We need 200 a year of the piece under a 2.25 kg drone's nose that takes a bungee catapult's pull of up to 250 N, anywhere from level ahead to 70 degrees below that, and drops the line when it slackens; the line ends in a 25 mm ring of 4 mm wire. The datum is the underside of a 2 mm plywood tray, on the axis of a vertical M4 x 45 ballast stud that this piece must hold, with its head reached from below: the tray has a slot 8.1 mm wide from 15.9 to 23.6 mm aft, and ends 6 mm ahead. Beyond it a slot in the foam nose, also 8.1 mm wide, gives room as far as 31.1 mm ahead and 5 mm above the datum. The nose skin is 2.8 mm below the datum at 22 mm ahead, the belly's lowest point is 15.5 mm below, and the aircraft balances 226 mm aft and about 43 mm up.

The ring should pull on metal only and fall off by itself, so the throat opens aft and lies outside the skin, 22 mm ahead and 6.3 mm down. From there the line to the balance point slopes 11 degrees, and a level pull lifts the nose. The mouth is 6 mm for the 4 mm wire. The toe ends 1.3 mm above the belly's lowest point, so it doesn't land first.

The steepest pull is worst. 250 N at 4.75 mm bends the throat's section of 3.5 x 7.94 mm to 73 MPa, which its tight curve raises to 97 MPa at the inside; with 9 MPa of direct pull that makes 106 MPa. The section through the stud's hole is weaker. The pull acts 22 mm ahead of it and 3.3 mm below its middle, and bends it with 250 x (22 sin 70° - 3.3 cos 70°) = 4890 N mm. The 3.94 x 6 mm left beside the thread then bears 207 MPa, plus 4 MPa of direct pull. That is below the yield of 6061-T6, at least 240 MPa, but only by a factor of 1.1, so a stronger bungee needs a deeper hook there.

A tab fills the tray's slot and bears on its front end. The stud screws through 6 mm of thread and, with its nut above the ballast, clamps the hook to the tray. The profile is laser-cut from plate, then drilled and tapped in a jig.

The part in build123d (millimetres):

```python
"""Launch hook. Its throat lies outside the skin where the nose sweeps up, so ring and line touch no foam at any angle of pull, and its toe stays above the belly's lowest point.
The line through throat and balance point holds the nose 11 degrees up. The tab takes the pull into the tray; the trim weights' stud is locked in its thread, and clamps it there.
X is forward, Y up and Z across the hook. X and Y start at the aircraft's origin, Z at the hook's port face: the brief's datum lies at X 88, Y -43, Z 3.97."""

from build123d import *

PLY = 2
ROOM = [(24, 96), (49, 80), (67, 46), (110, -24), (110, -229), (66, -229), (38, -357), (38, -420)]
FLOOR_Z = -43
HOOK_T, HOOK_THROAT, HOOK_MOUTH, HOOK_SLOPE, HOOK_TOE = 7.94, (110, -49.3), 6, 15, (6, 3.5)  # the launch hook, under the nose; its toe: long, thick
HOOK_TAB = (64.5, 72)
HOOK_SEAT_Z = -49
HOOK_FRONT = (119, -38)
WEIGHT_Y = 88
WEIGHT_STUD = (4, 45)


def outline(points, radius=0):
    clockwise = sum((b[0] - a[0]) * (b[1] + a[1]) for a, b in zip(points, [*points[1:], points[0]])) > 0
    with BuildSketch() as sketch:
        Polygon(*(points[::-1] if clockwise else points), align=None)
        if radius:
            fillet(sketch.vertices(), radius)
    return sketch.face()


def sector(inner, outer, start, end):
    with BuildSketch() as sketch:
        with BuildLine():
            arcs = [CenterArc((0, 0), radius, start, end - start) for radius in (inner, outer)]
            for t in (0, 1):
                Line(arcs[0] @ t, arcs[1] @ t)
        make_face()
    return sketch.face()


(rear, tab), (front, top), (long, thick), wall = HOOK_TAB, HOOK_FRONT, HOOK_TOE, ROOM[0][1]
throat, gap = Pos(*HOOK_THROAT) * Rot(0, 0, HOOK_SLOPE), HOOK_MOUTH / 2
at = lambda u, v: tuple((throat * Pos(u, v)).position)[:2]
with BuildPart() as part:
    with BuildSketch():
        add(outline([(rear, FLOOR_Z - 3), (rear, FLOOR_Z + PLY), (tab, FLOOR_Z + PLY), (tab, FLOOR_Z), (wall, FLOOR_Z), (wall + top - FLOOR_Z, top), (front, top), (front, top - 3),
                     at(gap + thick, 0), at(0, 0), at(0, gap), at(-16, gap), (WEIGHT_Y + 4.5, HOOK_SEAT_Z), (WEIGHT_Y - 4.5, HOOK_SEAT_Z)]))
        with Locations(throat):
            add(sector(gap, gap + thick, -90, 0))
            with Locations((0, -gap - thick / 2)):
                SlotCenterPoint((-long / 2, 0), (0, 0), thick)
            Circle(gap, mode=Mode.SUBTRACT)
    extrude(amount=HOOK_T)
    with Locations(Pos(WEIGHT_Y, FLOOR_Z, HOOK_T / 2) * Rot(-90, 0, 0)):
        Hole(WEIGHT_STUD[0] / 2)  # M4

result = part.part
```
